Design the layer that keeps the two glass cloths of a wing skin apart. The wing's centre section is 1,150 mm wide with a 320 mm chord, flat below and 40.5 mm high. The cloths, at most 0.1 mm each, are laid wet over a solid former. The cured shell must spring open at the trailing edge and slide over the ribs, which are cut to suit up to 1.5 mm of skin. Ribs are up to 180 mm apart.

Through the underside, as (x from the middle, y behind the leading edge):
- connectors 9 x 18: (±62, 168)
- leads, a 5 mm bundle: (±490, 168)
- bosses 7: (±472 and ±508, 156 and 262)
- washers 9: (±566, 238)
- air-speed mast 6: (-223, 105)

Four M5 bolts at (±62, 65 and 240) pass both sides, with 8.5 heads above and 10 washers below. Air load is 240 Pa. 60 a year.

The cloth alone would not hold its shape between ribs 180 mm apart. Two 0.1 mm cloths laid together have a bending stiffness in proportion to 0.2³ = 0.008; held 0.6 mm apart, to 0.8³ - 0.6³ = 0.296, or 37 times as much. So the layer is 0.6 mm of rigid foam, and the whole skin is 0.8 mm.

It is one piece from the lower trailing edge round the nose to the upper one. That leaves no seam at the nose, and the open trailing edge lets the shell spring over the ribs. Both ends are open too.

The foam is laser-cut in the flat, bent hot to the shape of the nose and laid over the wet inner cloth on the former. Openings are 0.4 to 1 mm larger than the rigid things that pass, 8 mm for the bosses for instance, so that bosses and washers bear on the frame and no screw crushes the foam. The bolts get 10.8 mm below and 9.5 mm above.

The model, in CadQuery:

```python
"""Centre skin."""

import cadquery as cq

RIB = 1.5
FACING, CORE = 0.1, 0.6
SKIN = CORE + 2 * FACING
CHORD, TRAILING_EDGE = 320, 1.7
JOINT_X = 575
WING_NOSE = [(40, 0, 340), (0, 5.5, 5), (0, 17, 8), (16, 30, 42), (65, 40.5, 220), (148, 40.5, 320)]  # flat-bottomed, 12.5 % thick
CENTRE_RIBS = (215, 395)
BOLT_X = 62
BOLTS = ((65, 45), (240, 25))
PIN_Y = 238
PIN_LOCK = 9
LOCK_WASHER = (9, 3.2, 0.8)  # ISO 7093 M3
PLUG = (18, 9, 10)
LEAD_Y = 168  # the leads run behind the spar
PITOT_Y, MAST_D = 105, 6
BOOM_X = 490
PYLON_SCREWS = (156, 262)
PYLON_EAR = 18
PITOT_X = -CENTRE_RIBS[0] - RIB / 2 - 7


def inset_corners(corners, inset):
    points = [cq.Vector(y, z) for y, z, _ in corners]
    sides = zip([points[-1], *points], [*points, points[0]])
    inward = [cq.Vector((b - a).y, (a - b).x).normalized() for a, b in sides]
    points = [p + (m + n) * (inset / (1 + m.dot(n))) for p, m, n in zip(points, inward, inward[1:])]
    return [(p.x, p.y, radius - inset) for p, (_, _, radius) in zip(points, corners)]


BOLT_HOLES = (10.8, 9.5)  # in the skin: below, for the seat washers, and above, for the wing bolts' heads
HANDS = (1, -1)

corners = inset_corners([(CHORD, 0, 0), *WING_NOSE, (CHORD, TRAILING_EDGE, 0)], FACING)
skin = cq.Workplane("YZ").polyline([(y, z) for y, z, _ in corners]).close().extrude(JOINT_X, both=True)
for y, z, radius in corners[1:-1]:
    skin = skin.edges(cq.selectors.NearestToPointSelector((0, y, z))).fillet(radius)

# open at both ends and along the trailing edge
skin = skin.faces("<X or >X or >Y").shell(-CORE, kind="intersection")

underside = (
    cq.Workplane("XY")
    .pushPoints([(PITOT_X, PITOT_Y)])
    .circle(MAST_D / 2 + 0.2)
    .pushPoints([(hand * BOLT_X, LEAD_Y) for hand in HANDS])
    .rect(PLUG[1] + 0.6, PLUG[0] + 0.6)
    .pushPoints([(hand * BOOM_X, LEAD_Y) for hand in HANDS])
    .circle(4.5)
    .pushPoints([(hand * BOOM_X + x, y) for hand in HANDS for x in (-PYLON_EAR, PYLON_EAR) for y in PYLON_SCREWS])
    .circle(4)  # bosses, heads and washers pass the skin, so that no screw clamps it
    .pushPoints([(hand * (JOINT_X - PIN_LOCK), PIN_Y) for hand in HANDS])
    .circle(LOCK_WASHER[0] / 2 + 0.5)
    .extrude(SKIN + 1, both=True)
)
skin = skin.cut(underside)

bolts = [(hand * BOLT_X, y) for hand in HANDS for y, _ in BOLTS]
skin = skin.cut(cq.Workplane("XY").pushPoints(bolts).circle(BOLT_HOLES[0] / 2).extrude(SKIN + 1, both=True))
skin = skin.cut(cq.Workplane("XY").pushPoints(bolts).circle(BOLT_HOLES[1] / 2).extrude(50))

result = skin
```
